Your piece is the female half of a press-together rivet that clamps two wooden covers on a steel handle tang. The tool is a pair of pruning shears with six such rivets, which makes 300,000 a year.

Measured from the rear cover's outer face: a recess 6 mm across and 1 mm deep; wood with a 3.5 mm hole to 5 mm; steel with a 3.6 mm hole to 9 mm; wood again, 3.5 mm hole, to 13 mm; and a second recess, 6 mm across, to the front face at 14 mm, which takes the male half's 1 mm head. The male half comes from the far side. Its stem is 2.45 mm in diameter and its tip stops at the 6 mm level. It must be held by its fit in your piece. The rear head should be flush, and the rivet should stop the covers from sliding. Expect rain and sweat.

To stop the covers from sliding, the body must reach through the rear cover and the steel into the front cover. It is 3.5 mm in diameter, snug in the wood, and 11.5 mm long. It ends 2.5 mm below the front face, leaving room for the other half's head.

The bore is 2.4 mm, so the 2.45 mm stem presses in. It goes down to the 5 mm level, 1 mm deeper than the stem's tip, so the stem cannot bottom before its head seats. That is 6.5 mm deep, 2.7 diameters, which suits backward extrusion after the blank has been headed cold. The wall is 0.55 mm.

I choose brass C260: ductile enough for this and safe from rust. The head is 5.8 mm by 1 mm, flush in the recess, and the open end is tapered outside to enter the holes easily.

The model, in FreeCAD:

```python
"""Rivet tube."""

import math

import FreeCAD as App
import Part
from FreeCAD import Vector

RIVET_HEAD_D = 5.8
RIVET_HEAD_T = 1
RIVET_LEAD = 0.2
TUBE_D, TUBE_L, TUBE_BORE, TUBE_DEPTH = 3.5, 11.5, 2.4, 6.5


def rivet_half(d, length):
    """Profile of half a cutler's rivet, standing on its head."""
    arc_start = Vector(d / 2 + 0.2, 0, RIVET_HEAD_T)
    arc_mid = Vector(
        d / 2 + 0.2 - 0.2 * math.sqrt(0.5),
        0,
        RIVET_HEAD_T + 0.2 - 0.2 * math.sqrt(0.5),
    )
    arc_end = Vector(d / 2, 0, RIVET_HEAD_T + 0.2)
    head = Part.makePolygon([
        Vector(0, 0, 0),
        Vector(RIVET_HEAD_D / 2, 0, 0),
        Vector(RIVET_HEAD_D / 2, 0, RIVET_HEAD_T),
        arc_start,
    ])
    arc = Part.Arc(arc_start, arc_mid, arc_end).toShape()
    shank = Part.makePolygon([
        arc_end,
        Vector(d / 2, 0, length - 3 * RIVET_LEAD),
        Vector(d / 2 - RIVET_LEAD, 0, length),
        Vector(0, 0, length),
        Vector(0, 0, 0),
    ])
    return Part.Face(Part.Wire(head.Edges + [arc] + shank.Edges))


rivet = rivet_half(TUBE_D, TUBE_L).revolve(Vector(0, 0, 0), Vector(0, 0, 1), 360)
bore = Part.makeCylinder(TUBE_BORE / 2, TUBE_DEPTH, Vector(0, 0, TUBE_L - TUBE_DEPTH))
tube = rivet.cut(bore)

result = tube
Part.show(result)
```
